The tail of a slide-in pump needs an end piece that ties its two side plates together, carries a fan and slides along a runner in the cabinet. From the pump's axis, the side plates are 10 mm thick, centred 42 mm to left and right, each with an M4 thread at axis height in its rear end; the fan, 70 x 70 x 25 mm, sits centrally between them on two M4 screws at diagonal corners, 30.75 mm across and 30.75 mm up or down. The runner is 30 mm wide with its top 60 mm below the axis, the cabinet's opening is 138 mm wide and 121 mm high, and a belt pulley reaches 65.4 mm to one side; the load is at most the whole pump, estimated at 4 kg, in dry air at 4 to 35 °C, and 1,200 pieces are wanted a year.

A flat sheet with two folded sides does all of this. I cut it from 1.2 mm DC01 steel by laser, fold it and powder coat it, so it needs no die of its own.

It is 134 mm wide and 120 mm high, which leaves 2 mm at each side of the opening. The lower edge is then 60 mm below the axis and rests on the runner. Even with the whole pump on it, the edge bears with 40 / (30 x 1.2) = 1.1 MPa.

The sides are folded forward by 16 mm. They stiffen the sheet against bending, and at 67 mm from the axis they stand wider than the pulley, so they meet the opening's edge first when the pump goes in.

Air passes through 18 hexagonal holes, 18 mm across flats, with 2 mm webs. That pattern is 18² x 0.866 / (17.3 x 20) = 81% open. Two corners of it are left solid for the fan's screws.

The model, in CadQuery:

```python
"""Pump guard. The pump's axis is x = y = 0 and y points up; the rear face is z = 0 and z points forward."""

import math

import cadquery as cq

SKIN = 1.2  # sheet thickness
CHEEK_X = 37
CHEEK_T = 10
GUARD, GUARD_LIP, GUARD_HEX, FAN = (134, 120), 16, 18, (70, 25, 61.5)
GUARD_HOLES = [(17.3 * (c - 1.5), y0 + 20 * r) for c, (y0, n) in enumerate([(-15, 4), (-45, 5), (-35, 5), (-45, 4)]) for r in range(n)]
FAN_SCREWS, GUARD_SCREWS = [(s * FAN[2] / 2, s * FAN[2] / 2) for s in (-1, 1)], [(s * (CHEEK_X + CHEEK_T / 2), 0) for s in (-1, 1)]


def channel(width, length, height, r):
    """A block on z = 0; its two edges there that run along y are rounded."""
    return (
        cq.Workplane("XY")
        .box(width, length, height, centered=(True, True, False))
        .edges("|Y and <Z")
        .fillet(r)
    )


w, h = GUARD
inside = channel(w - 2 * SKIN, h, GUARD_LIP, SKIN).translate((0, 0, SKIN))
guard = (
    channel(w, h, GUARD_LIP, 2 * SKIN)
    .cut(inside)
    .pushPoints(GUARD_HOLES)
    .polygon(6, GUARD_HEX / math.cos(math.pi / 6))
    .cutBlind(SKIN)
    .pushPoints(FAN_SCREWS + GUARD_SCREWS)
    .circle(4.5 / 2)
    .cutBlind(SKIN)
)

result = guard
```
